- Carries a robot's head on the yoke that nods it.
- Datum: the middle of the yoke's flat top, x to the side, y to the back. The yoke has M3 nuts at x and y ±9.
- The head's shells have lugs, level with the yoke's top, for 2.9 mm screws from above at x ±52, y −21 and 27.
- Two leads come up at y 33 and need a rubber grommet that snaps into a 14 mm hole.
- The head is about 150 mm across inside at this height.
- The complete head weighs some 0.75 kg. A visitor may push its top with 20 N, 196 mm above the yoke.
- A small servo does the nodding, so weight counts. 120 a year.

Yoke and lugs lie at one height, so a flat plate joins them without a single fold. It is laser cut from 3 mm 5052 aluminium.

The push gives 20 × 0.196 = 3.9 N m. The narrowest line runs from front to back through a side opening, where 84 − 24 = 60 mm of width is left. Even if one side took it all, 3900 / (60 × 3² / 6) = 43 MPa, well inside what 5052 bears. The plate weighs about 70 g; in steel it would be some 130 g more, all above the nodding axis.

It is 122 × 84 mm, centred 3 mm behind the yoke like the lugs, with 24 mm corners that keep it away from the round shell. Yoke and lug screws pass 3.4 mm holes. The leads have their 14 mm hole at y 33, and there are two further openings of 24 mm at the sides.

The part in CadQuery (millimetres):

```python
"""Head plate."""

import cadquery as cq


def pair(x, *rest):
    return [(-x, *rest), (x, *rest)]


def quad(x, y, x0=0, y0=0):
    return [(x0 + i * x, y0 + k * y) for i in (-1, 1) for k in (-1, 1)]


SHEET = 3
CLEAR = {2.2: 2.5, 2.5: 2.9, 2.9: 3.4, 3: 3.4, 4: 4.5, 5: 5.5, 6: 6.6}  # ISO 273, medium
HEAD_MID = 3
HEAD_DUCT = (0, 33)
GROMMET_D = 14
YOKE_BOLTS = quad(9, 9)
HEAD_SCREWS = quad(52, 24, 0, HEAD_MID)


def holes(points, d):
    """Round holes through the sheet, as a tool to cut with."""
    return cq.Workplane("XY").pushPoints(points).circle(d / 2).extrude(SHEET)


plate = (
    cq.Workplane("XY", origin=(0, HEAD_MID, 0))
    .rect(122, 84)
    .extrude(SHEET)
    .edges("|Z")
    .fillet(24)
    .cut(holes(YOKE_BOLTS + HEAD_SCREWS, CLEAR[3]))
    .cut(holes([HEAD_DUCT], GROMMET_D))
    .cut(holes(pair(32, HEAD_MID), 24))
)

result = plate
```
